The nose of a firefighting robot's welded steel hull needs a wall that also carries the front ends of two side covers; heights here count from the ground, widths from the middle plane and depths rearward from the wall's front face. It meets hull sides with outer faces at 200 mm, a floor sheet that ends at height 250 and a deck frame at 503, while each cover lies on a face at width 274, with M5 screws at depth 106 and heights 350 and 478, and a lamp ledge with its underside at 324 is welded on beside the hull, whose lamp, at width 254, reaches back to depth 12 and needs cable room behind. Four M10 bolts at height 282, widths 45 and 110 each side, bring 1,000 N from a hitch into a beam behind the wall, a charging socket with a 25 mm thread sits at height 388, 170 to the right, and 25 walls a year must stand water and grit.

The wall has to close the hull and reach 74 mm past it on each side. I make both from one sheet of 3 mm S235, laser-cut and folded, so it welds to the hull and no separate cover brackets have to be lined up. Bare S235 would rust, so the hull is painted once it is welded, with the nuts' threads masked.

Each wing folds back by 50 degrees, runs 104 mm, and folds another 40 degrees into a tab parallel to the hull's side. A wing straight out in the wall's plane would run into the lamp, which reaches 12 mm behind that plane; the slanted one leaves room for lamp and cable. The wings start at height 324, level with the lamp ledge's underside.

The tabs are 32 mm long, with 6.4 mm holes for self-clinching M5 nuts 13 mm from the edge, so a cover screws on from outside. The hitch holes are 11 mm and the socket's 25.5 mm. The beam behind takes the hitch's pull, so the wall itself needs no more thickness.

CAD program (CadQuery, mm):

```python
"""Front wall, lying on its front face: X is the width to the robot's right, Y the height above the ground, Z the depth rearward."""

import math
import cadquery as cq

HULL_Y, HULL_T, HULL_R = 200, 3, 4  # half width, sheet, inside bend radius
RIM = 503
FRONT_SEAM = 250
TAB_Y, TAB_L = 274, 32  # the wings' tabs carry the side panels
FRONT_WING, FRONT_WING_Z, FRONT_TAB_HOLES = 50, 324, (350, 478)
CLINCH_HOLE = 6.4
HITCH_FRONT_Z = 342
HITCH_BOLT_DROP = 60
HITCH_BOLTS = (-110, -45, 45, 110)
CHARGE_AT = (170, 388)


def sin(degrees):
    return math.sin(math.radians(degrees))


def cos(degrees):
    return math.cos(math.radians(degrees))


HULL_BEND = HULL_R + HULL_T
FRONT_WING_L = (TAB_Y - HULL_Y - HULL_BEND) / cos(FRONT_WING)
TAB_HOLE = TAB_L - 13


def on_bend(centre, r, angle):
    """The point (x, z) of a bend where the sheet has turned by the angle."""
    return centre[0] + r * sin(angle), centre[1] - r * cos(angle)


def wing(half, low, angle, length, tab_holes):
    """The right wing of an end wall, with a tab whose clinch nuts take the side panel."""
    root = (half, HULL_BEND)  # centres of the two bends
    knee = (half + length * cos(angle), HULL_BEND + length * sin(angle))
    tip = knee[1] + TAB_L
    body = (
        cq.Workplane("XZ", origin=(0, RIM, 0))
        .moveTo(half, 0)
        .threePointArc(on_bend(root, HULL_BEND, angle / 2), on_bend(root, HULL_BEND, angle))
        .lineTo(*on_bend(knee, HULL_BEND, angle))
        .threePointArc(on_bend(knee, HULL_BEND, (angle + 90) / 2), on_bend(knee, HULL_BEND, 90))
        .lineTo(knee[0] + HULL_BEND, tip)
        .lineTo(knee[0] + HULL_R, tip)
        .lineTo(*on_bend(knee, HULL_R, 90))
        .threePointArc(on_bend(knee, HULL_R, (angle + 90) / 2), on_bend(knee, HULL_R, angle))
        .lineTo(*on_bend(root, HULL_R, angle))
        .threePointArc(on_bend(root, HULL_R, angle / 2), (half, HULL_T))
        .close()
        .extrude(RIM - low)
        .faces(">Z")
        .edges("|X")
        .fillet(3)
    )
    nuts = (
        cq.Workplane("YZ", origin=(half, 0, 0))
        .pushPoints([(z, knee[1] + TAB_HOLE) for z in tab_holes])
        .circle(CLINCH_HOLE / 2)
        .extrude(TAB_Y - half + 1)
    )
    return body.cut(nuts)


wall = (
    cq.Workplane("XY")
    .moveTo(0, (FRONT_SEAM + RIM) / 2)
    .rect(2 * HULL_Y, RIM - FRONT_SEAM)
    .pushPoints([(y, HITCH_FRONT_Z - HITCH_BOLT_DROP) for y in HITCH_BOLTS])
    .circle(11 / 2)
    .pushPoints([CHARGE_AT])
    .circle(25.5 / 2)
    .extrude(HULL_T)
)
right = wing(HULL_Y, FRONT_WING_Z, FRONT_WING, FRONT_WING_L, FRONT_TAB_HOLES)

result = wall.union(right).union(right.mirror("YZ"))
```
